This cover closes the lower back of a serving robot, where staff plug in the charger and a technician takes out the battery. Heights are from the floor, widths from the centre line. The back is flat to about 120 mm each side, then curves forward. Side panels leave an opening 126 mm to each side, with their outer faces 3.8 mm under the body's outside. The base's top is at 180 mm, and the next shell starts at 480.5 mm. Brackets offer M4 nuts 70 mm out at 468 mm and 78 mm out at 352 mm. A breaker and a charging socket stand 70 mm out at 390 mm, with nuts 21 mm across corners. Two 16 mm ultrasonic sensors look out 11.5 mm each side of the centre at 352 mm. Drinks may be spilt on it, and hands push it with 60 N. 200 a year.

A large, slightly curved panel at 200 a year is a vacuum forming: ABS, 3 mm thick, with its edges trimmed and its holes drilled.

It is 276 mm wide, so it laps 12 mm over each side panel, with 0.8 mm of play. Drink runs over the joint, and a hand's push below the screws is passed to the panels. It reaches from 182 to 479.5 mm, which leaves narrow gaps to the base and to the shell above. The upper gap is 1 mm, and left open it would let drink that runs down the back get in above the breaker and socket. So a self-adhesive closed-cell foam strip, 3 mm wide and 1.5 mm thick, is stuck along the door's upper edge, and the gap squeezes it to 1 mm. The strip is bought, and the program builds the door without it. The door goes on 1 mm low, as far as the sensors' ports let it, and is pushed up before it is screwed, so the shell above doesn't rub the strip off. With the door off, the opening is free for the battery over its full 252 mm width, from the base up to a deck at 326 mm; breaker, socket and sensors stay in place above that.

Four M4 screws hold it, at the upper edge and at mid height, where the brackets are. Breaker and socket stay on the robot and pass through 24 mm ports, which clear their nuts, so the door comes off without unplugging anything. The two sensors look through 18 mm ports, 1 mm clear all round, so a door that sits slightly off doesn't shade them.

CAD program (build123d, mm):

```python
"""Battery door."""

import functools
import math
from bisect import bisect
from build123d import *

SIDES = (1, -1)  # left, right
CLEAR = {3: 3.4, 4: 4.5, 5: 5.5, 6: 6.6, 8: 9}  # ISO 273 medium clearance holes
WALL = 3  # after forming
SEAM = 1  # gap between shells
BODY_DRAFT = 2
SPINE_Y = 105  # column, neck and head, and the parting of front and back
BODY_ROWS = [
    (150, 188, -172, 252, 3.0), (260, 199, -186, 252, 3.0), (350, 203, -189, 251, 3.0), (450, 198, -169, 250, 3.0),
    (550, 183, -137, 247, 3.0), (650, 158, -100, 238, 2.9), (720, 140, -60, 229, 2.8), (780, 134, -18, 226, 2.7),
    (850, 138, 4, 232, 2.6), (920, 132, 8, 231, 2.5), (980, 116, 15, 218, 2.4), (1020, 99, 22, 202, 2.2),
    (1062, 76, 30, 181, 2.0), (1090, 59, 36, 165, 2.0)]
BACK_LOW, BACK_HIGH = 238, 212  # flat band down the back
BACK_KNEES = (560, 735)  # it slopes between these heights
FOOT_Z = 182
HIP_Z = 480  # joint with the shell above; a foam strip 3 x 1.5, stuck on the door's edge, fills its gap
DOOR_HALF = 138  # battery door
SONAR_PITCH = 23
ASTERN_Z, ASTERN_PORT = 352, 18  # the two ultrasonic sensors look straight back through the door
DOOR_SCREW = (78, 352)
BREAKER_AT = (-70, 390)
SOCKET_AT = (70, 390)
DOOR_PORT = 24
BRACKET_X = {BACK_LOW: 54, BACK_HIGH: 36}
BRACKET_NUTS = (16, 12)  # out from its legs, and up and down


def body_row(z):
    """Half width, front, back and fullness at a height, on a smooth curve through BODY_ROWS."""
    k = min(max(bisect([r[0] for r in BODY_ROWS], z) - 1, 0), len(BODY_ROWS) - 2)
    before, a, b, after = (BODY_ROWS[min(max(i, 0), len(BODY_ROWS) - 1)] for i in range(k - 1, k + 3))
    step = b[0] - a[0]
    t = (z - a[0]) / step
    rate = lambda p, q, i: step * (q[i] - p[i]) / (q[0] - p[0])
    return [(1 + 2 * t) * (1 - t) ** 2 * a[i] + t * (1 - t) ** 2 * rate(before, b, i) + t * t * (3 - 2 * t) * b[i]
            + t * t * (t - 1) * rate(a, after, i) for i in range(1, 5)]


def skin_point(z, turn):
    """A point of the body's outside; turn is 0 at the left seam, 90 in front and -90 behind."""
    half, front, back, n = body_row(z)
    c, s = math.cos(math.radians(turn)), math.sin(math.radians(turn))
    swell = (abs(c) ** n + abs(s) ** n) ** (-1 / n)
    y = -s * swell * (SPINE_Y - front if s > 0 else back - SPINE_Y)
    return Vector((half - abs(y) * math.tan(math.radians(BODY_DRAFT))) * c * swell, SPINE_Y + y, z)


def skin_normal(z, turn):
    across = skin_point(z, turn - 0.01) - skin_point(z, turn + 0.01)
    return across.cross(skin_point(z + 0.5, turn) - skin_point(z - 0.5, turn)).normalized()


def skin_section(z, inset):
    halves = []
    for way in SIDES:
        points = []
        for k in range(25):
            turn = way * min(max(7.5 * k, 0.02), 179.98)
            normal = skin_normal(z, turn)
            level = Vector(normal.X, normal.Y, 0)
            p = skin_point(z, turn) - level * (inset / level.length ** 2)
            points.append(p if 0 < k < 24 else Vector(math.copysign(body_row(z)[0] - inset / abs(normal.X), normal.X), SPINE_Y, z))
        halves.append(points)
    halves[1][0], halves[1][-1] = halves[0][0], halves[0][-1]
    return Wire([Edge.make_spline(points, parameters=list(range(25))) for points in halves])


@functools.cache
def body(inset):
    """Body and chest as one solid, this far under the outside."""
    low, high = BODY_ROWS[0][0], BODY_ROWS[-1][0]
    lofted = Solid.make_loft([skin_section(low + (high - low) * k / 31, inset) for k in range(32)])
    with BuildPart() as part:
        add(lofted)
        with BuildSketch(Plane.YZ):  # the flat band
            Polygon((BACK_LOW, 0), (400, 0), (400, 1200), (BACK_HIGH, 1200), (BACK_HIGH, BACK_KNEES[1]), (BACK_LOW, BACK_KNEES[0]), align=None)
            if inset:
                offset(amount=inset, kind=Kind.INTERSECTION)
        extrude(amount=300, both=True, mode=Mode.SUBTRACT)
    return part.part


def zone(x=(-400, 400), y=(-400, 400), z=(-400, 1200)):
    """The box to which a forming is trimmed."""
    return Solid.make_box(x[1] - x[0], y[1] - y[0], z[1] - z[0], Plane((x[0], y[0], z[0])))


def sheet_of(outer, inner, box):
    """The formed wall between two bodies, trimmed to a box."""
    return (outer & box) - inner


BACK = (SPINE_Y + SEAM / 2, 400)


def back_plane(z, x=0):
    """A plane on the flat band of the back: x across, y up and z pointing out."""
    slope = (BACK_LOW - BACK_HIGH) / (BACK_KNEES[1] - BACK_KNEES[0])
    y = BACK_LOW - slope * (min(max(z, BACK_KNEES[0]), BACK_KNEES[1]) - BACK_KNEES[0])
    return Plane((x, y, z), x_dir=(-1, 0, 0), z_dir=(0, 1, slope if BACK_KNEES[0] < z < BACK_KNEES[1] else 0))


def back_screws(z):
    return [back_plane(z, s * (BRACKET_X[BACK_LOW if z < BACK_KNEES[0] else BACK_HIGH] + BRACKET_NUTS[0])) for s in SIDES]


DOOR_SCREWS = back_screws(HIP_Z - BRACKET_NUTS[1]) + [back_plane(DOOR_SCREW[1], s * DOOR_SCREW[0]) for s in SIDES]
ASTERN_PLANE = back_plane(ASTERN_Z)

with BuildPart() as door:
    add(sheet_of(body(0), body(WALL), zone((-DOOR_HALF, DOOR_HALF), BACK, (FOOT_Z, HIP_Z - SEAM / 2))))
    with Locations(*DOOR_SCREWS):
        Cylinder(CLEAR[4] / 2, 4 * WALL, mode=Mode.SUBTRACT)
    with Locations(*[back_plane(z, x) for x, z in (BREAKER_AT, SOCKET_AT)]):
        Cylinder(DOOR_PORT / 2, 4 * WALL, mode=Mode.SUBTRACT)
    with Locations(ASTERN_PLANE), GridLocations(SONAR_PITCH, 0, 2, 1):
        Cylinder(ASTERN_PORT / 2, 4 * WALL, mode=Mode.SUBTRACT)

result = door.part
```
